At waist height a rail runs across the whole front of a wafer inspection machine, 2,066 mm over the outer faces of its corner posts, and carries two sheet bands with the controls. It lies on four 40 mm square steel posts, whose middles lie 20, 658, 1,253 and 2,046 mm from its left end and whose tops are 938.5 mm above the floor; the 1.52 mm bands lie on it at 978.5 mm, meet 1,246 mm from the left end, and have 5.5 mm holes above the posts' centreline at 98, 528, 1,178, 1,298 and 1,978 mm; side rails meet its rear face at 20 and 2,046 mm, and two 25 mm wide sills at 590 and 1,246 mm. Allow for an operator leaning on it with 500 N anywhere, in a clean room, and for 60 rails a year.

Posts and bands leave 40 mm of height, so a 40 × 40 box section of S235 fills it exactly. It is sawn to 2,066, welded on the posts and coated with the frame.

The rail runs over all four posts in one length. Both bands then lie on the same straight face, and their top edges line up where they meet. Separate lengths between the posts would have to be aligned one by one in the weld fixture.

The longest free span is 2,046 - 1,253 - 40 = 753. An operator's 500 N in its middle gives 500 × 753 / 4 / 6,500 mm³ = about 14 MPa, so bending doesn't decide the wall. The five M5 threads do: 5 mm holds six turns, and the bands can be screwed on from above without nuts that nobody could reach inside the tube. The holes go through the top wall only and are drilled in a jig.

The model, in CadQuery:

```python
"""Front waist rail."""

import cadquery as cq

WIDTH = 2130
TUBE = 40
TAPPED_WALL = 5
HALF = TUBE / 2
FRAME_X = (52, WIDTH - 52)
FRAME_LENGTH = FRAME_X[1] - FRAME_X[0] + TUBE
FRAME_X0 = FRAME_X[0] - HALF
FRONT_BAND_SCREWS = (130, 560, 1210, 1330, 2010)


def tube(length, wide=TUBE, high=TUBE, wall=TAPPED_WALL):
    """Box section from the origin along the x axis."""
    outer = (
        cq.Workplane("YZ")
        .rect(wide, high)
        .extrude(length)
        .edges("|X")
        .fillet(1.5 * wall)
    )
    inner = (
        cq.Workplane("YZ")
        .rect(wide - 2 * wall, high - 2 * wall)
        .extrude(length)
        .edges("|X")
        .fillet(0.5 * wall)
    )
    return outer.cut(inner)


screw_holes = (
    cq.Workplane("XY")
    .pushPoints([(x - FRAME_X0, 0) for x in FRONT_BAND_SCREWS])
    .circle(5 / 2)
    .extrude(HALF)
)

rail = tube(FRAME_LENGTH).cut(screw_holes)

result = rail
```
